- Returns the release lever of a tailgate latch and keeps it still in a shock.
- Datum: the lever's pivot, seen from the front; z = 0 at the front of the mounting plate, which is 3 mm thick.
- The spring sits behind the lever on an 11 mm barrel, between a flange at z = -12.5 and the lever's back at z = -5.6.
- Fixed end: a 4 mm hole through the plate, centred at (-5.9, 11.7). Nothing may stand out of the plate's front.
- Moving end: the lever's right edge, 5.5 mm from its centreline, 11 mm below the pivot. The lever is 2.5 mm thick.
- At rest the lever stands 8° clockwise; the rod turns it 20° anticlockwise.
- Torque: 150 Nmm or more at rest, 350 Nmm or less when pulled.
- Damp and salty. Yearly need: 30,000.

I use 1.5 mm stainless 301 wire, wound on a wire former. A mean radius of 6.6 mm leaves 0.35 mm round the barrel, and just over three turns fit between flange and lever with about 0.25 mm at each end.

The rate is about 6 Nmm per degree. A preload of 32° gives 195 Nmm at rest, and the lever's 20° raise it to 316 Nmm. The wire is then bent to 32 x 316 / (π x 1.5³) = about 950 MPa. The coil is left-handed and its rear end moves, so pulling the lever tightens it.

The fixed leg starts at the front of the coil and turns forward into the plate's hole. It ends 0.5 mm short of the front face. The other leg starts at the rear and also turns forward, over the lever's edge, and stops 0.4 mm short of the plate so that it doesn't scrape. Both turns have a 2 mm radius. If the moving leg started at the front of the coil, its turn would end at z = -4.63, which is 5.6 - 4.63 = 0.97 mm forward of the lever's back, and its inside would cut about 0.2 mm into the lever's square rear edge. From the rear, the turn ends at z = -11.5 + 2 = -9.5, which is 3.9 mm behind the lever. The leg then bears on the edge with its straight end, and the edge can stay square.

The model, in CadQuery:

```python
"""Lever spring, drawn in place on the resting lever, already wound up by 32°.
To be made free: the rear leg 32° further clockwise, seen from the front, and the mean radius about 6.8 mm."""

from math import acos, atan2, degrees, hypot
import cadquery as cq

PLATE_T = 3
LEVER_T = 2.5
LEVER_FLOAT = 0.2
LEVER_Z = -PLATE_T - LEVER_T - LEVER_FLOAT / 2
LEVER_REST = -8
TAB_W = 11
SPRING_BEND = 2
LEVER_SPRING = dict(
    wire=1.5,
    r=6.6,
    z=LEVER_Z - 5.9,
    turns=3,
    hand=-1,
    fixed=(-7, 11),
    moving=(cq.Location((0, 0, 0), (0, 0, 1), LEVER_REST) * cq.Location((TAB_W / 2 + 0.85, -11, 0))).toTuple()[0][:2],
    top=-PLATE_T - 0.4,
    anchor=-0.5,
)


def winding(wire, r, turns, hand, fixed, moving, **_):
    """A torsion spring's start angle, at the moving leg, degrees of coil and pitch."""
    start, end = (degrees(atan2(y, x) + way * acos(r / hypot(x, y))) for (x, y), way in ((moving, hand), (fixed, -hand)))
    return start, 360 * turns + (hand * (end - start)) % 360, wire + 0.05


spring = LEVER_SPRING

start, angle, pitch = winding(**spring)
# the moving leg starts at the rear, so that its turn stays behind the lever's square edge
first = cq.Vector(*spring["moving"], spring["z"])
tip = cq.Vector(*spring["moving"], spring["top"])

helix = cq.Wire.makeHelix(pitch, pitch * angle / 360, spring["r"], lefthand=spring["hand"] < 0).moved(
    cq.Location((0, 0, first.z), (0, 0, 1), start)
)
arm = cq.Wire.makePolygon([tip, first, helix.startPoint()]).fillet(SPRING_BEND)
knee = cq.Vector(*spring["fixed"], helix.endPoint().z)
leg = cq.Wire.makePolygon([helix.endPoint(), knee, cq.Vector(*spring["fixed"], spring["anchor"])]).fillet(SPRING_BEND)
path = cq.Wire.assembleEdges([*arm.Edges(), *helix.Edges(), *leg.Edges()])

result = (
    cq.Workplane(cq.Plane(origin=tip, normal=(0, 0, -1)))
    .circle(spring["wire"] / 2)
    .sweep(path, transition="transformed")
)
```
